Compressors and a condenser fan fill the base of a laboratory freezer. Each side of the base needs a removable cover that lets the warm air out and keeps hands away from hot pipes and the fan.

Requirements, measured from the middle of the side:
- It closes a face 797 mm long and 370 mm high, flush with the cabinet above. The frame behind it lies 1 mm below that surface.
- The frame has pilot holes for 3.5 mm tapping screws at x = ±295, y = ±135.
- The frame is open from x = −270 to 270 and from y = −145 to 140.
- About 200 m³/h leaves through each side, at no more than 2 m/s.
- A 12 mm test finger must not enter.
- The floor round it is mopped.
- 4,000 covers are needed a year.

The frame lies 1 mm below the cabinet's surface, so the cover is a flat sheet of 1 mm DC01, 797 × 370 mm, with four 4 mm holes for the screws.

For the air, 200 m³/h is 0.056 m³/s, which at 2 m/s needs 278 cm². Forty-eight slots of 100 × 7 mm give 336 cm² and 1.65 m/s. At 7 mm high they stop a 12 mm finger.

The slots stand in four columns and twelve rows, 430 × 161 mm overall, well inside the frame's opening, so none is blocked. Webs of 7 mm between rows and 10 mm between columns keep the sheet stiff.

All slots are alike, so a turret press punches them with one tool, and no special die is needed. Powder coating follows, against the mop water.

The model, in build123d:

```python
"""Side cover."""

from build123d import *

Z0 = 440
DEPTH = 800
BASE_Z = 70
COVER_T = 1
FRONT_T = 1.5
BASE_H = Z0 - BASE_Z
SIDE_SCREWS = [(x, y) for x in (-295, 295) for y in (-135, 135)]
CUT = Mode.SUBTRACT


def holes(places, d):
    with Locations(*places):
        Hole(d / 2)


def plate(w, d, t, r=0, bores=(), bore=0):
    with BuildPart() as flat:
        with BuildSketch():
            RectangleRounded(w, d, r) if r else Rectangle(w, d)
        extrude(amount=t)
        if bores:
            holes(bores, bore)
    return flat.part


def vents(x, y, columns, rows):
    with Locations((x, y)), GridLocations(110, 14, columns, rows):
        Box(100, 7, 2 * COVER_T, mode=CUT)


with BuildPart() as cover:
    add(plate(DEPTH - 2 * FRONT_T, BASE_H, COVER_T, 0, SIDE_SCREWS, 4))
    vents(0, 0, 4, 12)

result = cover.part
```
